At the front of each track a plain disc wheel returns the belt, and this hub carries that disc on its fixed axle. Measured outward from the disc's mid-plane, the disc fills -8 to 8 mm, has a 58.2 bore and is held by five M6 screws on a 74 circle, put in from outside. The hub runs on two 6204 bearings (20 x 47 x 14): the inboard one starts at the axle's shoulder at -25, and a spacer 44.3 long and 25.4 in diameter separates the inner rings. A key must pass through the disc parallel to the axis, in 22 mm holes on a 125 circle. Belt pull loads the disc with about 1.5 kN, in dust, and 100 hubs are needed a year.

The hub has to centre the disc, give its screws a thread and hold two bearings in line. A turned piece of 6061-T6 does all three.

The disc slides onto a 58 mm barrel and seats against a flange of 88 mm diameter. The flange is 12 mm thick, two screw diameters of thread for M6 in aluminium. Its radius of 44 stays inside the key's path, which begins at 62.5 - 11 = 51.5 mm.

The seats are 46.98 mm for a light press, with shoulders at -11 and 33. That is 44 mm apart against the spacer's 44.3, so tightening the axle nut clamps the inner rings and not the hub. Between the seats a 40 mm bore clears the spacer.

The disc lies nearer the inboard bearing, which takes 40.3 / 58.3 of the load, about 1 kN. The hub is bored from both ends, and the shoulders are held within 0.1.

The part in CadQuery (millimetres):

```python
"""Idler hub."""

import cadquery as cq

NIP = 0.01

IDLER_W = 16
IDLER_SEATS = (-11, 33)
PLATE_BORE = 58
PLATE_PCD = 74
HUB_FLANGE = 20


def hub_skin(start, inner, outer, end):
    """The outside of a hub whose flange runs from inner to outer; z is measured outward from the disc's mid-plane."""
    r = PLATE_BORE / 2
    return [(r - 1, start), (r, start + 1), (r, inner), (44, inner), (44, outer), (r, outer), (r, end - 1), (r - 1, end)]


seat, (a, b) = 23.5 - NIP, IDLER_SEATS
hub = (
    cq.Workplane("XZ")
    .polyline(
        hub_skin(-26, -HUB_FLANGE, -IDLER_W / 2, 48)
        + [(24, 48), (seat, 47.5), (seat, b), (20, b), (20, a), (seat, a), (seat, -25.5), (24, -26)]
    )
    .close()
    .revolve(360, (0, 0), (0, 1))
)
holes = (
    cq.Workplane("XY")
    .workplane(offset=-HUB_FLANGE)
    .polarArray(PLATE_PCD / 2, 0, 360, 5)
    .circle(6 / 2)
    .extrude(HUB_FLANGE - IDLER_W / 2)
)

result = hub.cut(holes)
```
